- Job: the plunger of a gas spring. A press drives it in 63.5 mm and gas at up to 385 bar returns it.
- Datum: the guide's stop face, where the rod's head lands at full extension. The struck end is then 88.5 mm above it and the chamber floor 70 mm below. Leave 1 mm over the floor at full stroke.
- Above the datum: two bushings of 20.06 mm bore, at 1.1 to 5 mm and 14.1 to 18 mm, with a 20 mm U-ring between them. All slide on over the struck end.
- At the datum: the guide's hole is chamfered to 22.1 mm. Below it is a 28 mm recess, 4 mm deep.
- Loads: 12.1 kN along the axis; 236 N sideways at the struck end.
- Fault: if a jammed die lets go, the rod must catch in the guide, whose bushing grooves are 23.1 mm across.
- A pulling handle with an M6 stud fits the struck end.
- Yearly need: 8,000.

Seal and bushings set the running diameter at 20 mm. The rod is turned from 42CrMo4, ground to h6, nitrided against wear and polished to Ra 0.2. A 1.5 mm round on the struck end lets it enter the seal's lips without cutting them.

The head is integral, so no joint can work loose. It is 5.5 mm high, which is all that stroke and floor clearance leave. Its 27 mm rim clears the recess by 0.5 mm a side and lands on the stop face. A relief 0.2 mm deep lets the grinding wheel run out above it.

The rim is only 1.5 mm thick. In a fault it should shear first and absorb energy. The 23.5 mm foot below is wider than the bushing grooves, so it should then jam in the guide. This needs a test. The M6 thread is for pulling only.

The part in OpenSCAD (millimetres):

```openscad
// Rod, struck end up. z = 0 is its foot; the datum, the guide's stop face, is at COLLAR_TOP, 5.5 mm up.
// LENGTH, BODY_H, FLOOR_Z and ROD_Z count from the base of the spring, and STOP_DEPTH down from BODY_H.

$fn = 96;

STROKE = 63.5;
LENGTH = 177;
OVERTRAVEL = 1;  // the rod's foot clears the floor at full stroke
EDGE = 0.3;
DRILL_POINT = 140;
BODY_H = 111.5;
FLOOR_Z = 18.5;
STOP_DEPTH = 23;
ROD_D = 20;
ROD_ROUND = 1.5;
ROD_Z = FLOOR_Z + STROKE + OVERTRAVEL;
ROD_L = LENGTH - ROD_Z;
COLLAR_D = 27;  // a runaway rod shears this rim first
COLLAR_H = 1.5;
COLLAR_TOP = BODY_H - STOP_DEPTH - ROD_Z;
FOOT_D = 23.5;  // wider than the bushings' grooves: it then jams in the guide
FOOT_R = 0.5;
RELIEF_R = 1.2;  // DIN 509 form E
RELIEF_DEPTH = 0.2;
RELIEF_W = 2.5;
RELIEF_RAMP = 0.75;
SERVICE_D = 6;  // M6 for the pulling handle
SERVICE_SINK_D = 7.2;
SERVICE_SINK_ANGLE = 60;
SERVICE_L = 9;
SERVICE_DRILL_D = 5;
SERVICE_DRILL_L = 12;
eps = 0.01;

// Length of a drill's point.
function point(d, angle = DRILL_POINT) = d / 2 / tan(angle / 2);

// Points of an arc about c, from angle a to angle b.
function arc(c, r, a, b, n = 24) =
    [for (i = [0:n]) c + r * [cos(a + (b - a) * i / n), sin(a + (b - a) * i / n)]];

module blind_hole(d, depth) {
    rotate_extrude()
        polygon([[0, -depth - point(d)], [d / 2, -depth], [d / 2, eps], [0, eps]]);
}

module countersink_hole(d, sink_d, depth, angle) {
    sink_l = point(sink_d, angle);
    translate([0, 0, -depth])
        cylinder(d = d, h = depth + eps);
    translate([0, 0, -sink_l])
        cylinder(d1 = 0, d2 = sink_d * (sink_l + eps) / sink_l, h = sink_l + eps);
}

r = ROD_D / 2;
collar = COLLAR_D / 2;
foot = FOOT_D / 2;
under = COLLAR_TOP - COLLAR_H;
relief = r - RELIEF_DEPTH;

module half() {
    polygon(concat(
        [[0, 0], [foot - EDGE, 0], [foot, EDGE]],
        arc([foot + FOOT_R, under - FOOT_R], FOOT_R, 180, 90),
        [[collar - EDGE, under], [collar, under + EDGE],
         [collar, COLLAR_TOP - EDGE], [collar - EDGE, COLLAR_TOP]],
        arc([relief + RELIEF_R, COLLAR_TOP + RELIEF_R], RELIEF_R, 270, 180),
        [[relief, COLLAR_TOP + RELIEF_W - RELIEF_RAMP], [r, COLLAR_TOP + RELIEF_W]],
        arc([r - ROD_ROUND, ROD_L - ROD_ROUND], ROD_ROUND, 0, 90),
        [[0, ROD_L]]
    ));
}

module rod() {
    difference() {
        rotate_extrude()
            half();
        translate([0, 0, ROD_L]) {
            countersink_hole(SERVICE_D, SERVICE_SINK_D, SERVICE_L, SERVICE_SINK_ANGLE);
            blind_hole(SERVICE_DRILL_D, SERVICE_DRILL_L);
        }
    }
}

rod();
```
